- Lies behind a circuit board and takes the pull of the four screws that press a heat sink on the processor in front.
- Screw pattern: 68 × 54 mm, centred on the processor. Each screw pulls with 80 N, all the time.
- Each screw ends in a bought self-clinching M3 standoff, which needs a 4.22 mm hole and sheet metal softer than itself.
- The processor package measures 55 × 58 mm, its long side along the 54 mm pitch.
- Room: an opening of 81.2 × 66.2 mm with 6 mm corners, and 2.3 mm of depth behind the board's insulating film.
- Warm, dry server air.
- 100,000 a year.

Depth decides here: 2.3 mm has to resist a steady 320 N. Steel does that in 2 mm, and mild steel S235 is soft enough for the standoffs to clinch. One stroke of a compound die cuts outline and holes; the plate is then tumbled and zinc-plated.

The plate is 80 × 65 mm with 6 mm corners, so it drops into its opening with 0.6 mm of play all round. Hole centres lie 6 and 5.5 mm from the edges. Catalogues ask for about 6 mm at this size, so a trial must show that the long edges don't bulge in clinching.

The centre is open over 44 × 44 mm, so the weakest section is the pair of rails beside it, each 10.5 × 2 mm. Two screws pull with 160 N, about 9 mm outside the place where the board bears on the plate. That is 1,440 N·mm on a section modulus of 14 mm³, or about 100 MPa against a yield of 235 MPa.

The model, in OpenSCAD:

```openscad
// Retention plate.

$fn = 96;

FIN_L = 59;
STACK_GAP = 9;
CLAMP_L = FIN_L + STACK_GAP;
CLAMP_W = 54;
RETAINER_L = CLAMP_L + 12;
RETAINER_W = CLAMP_W + 11;
RETAINER_T = 2;
RETAINER_R = 6;
RETAINER_WINDOW = 44;
STANDOFF_SEAT = 4.22;
t = RETAINER_T;
hole = STANDOFF_SEAT;

module rounded_rect(l, w, r) {
    offset(r = r)
        square([l - 2 * r, w - 2 * r], center = true);
}

module window() {
    rounded_rect(RETAINER_WINDOW, RETAINER_WINDOW, RETAINER_R / 2);
}

module plate() {
    linear_extrude(height = t)
        difference() {
            rounded_rect(RETAINER_L, RETAINER_W, RETAINER_R);
            window();
            for (x = [-1, 1], y = [-1, 1])
                translate([x * CLAMP_L / 2, y * CLAMP_W / 2])
                    circle(d = hole);
        }
}

plate();
```
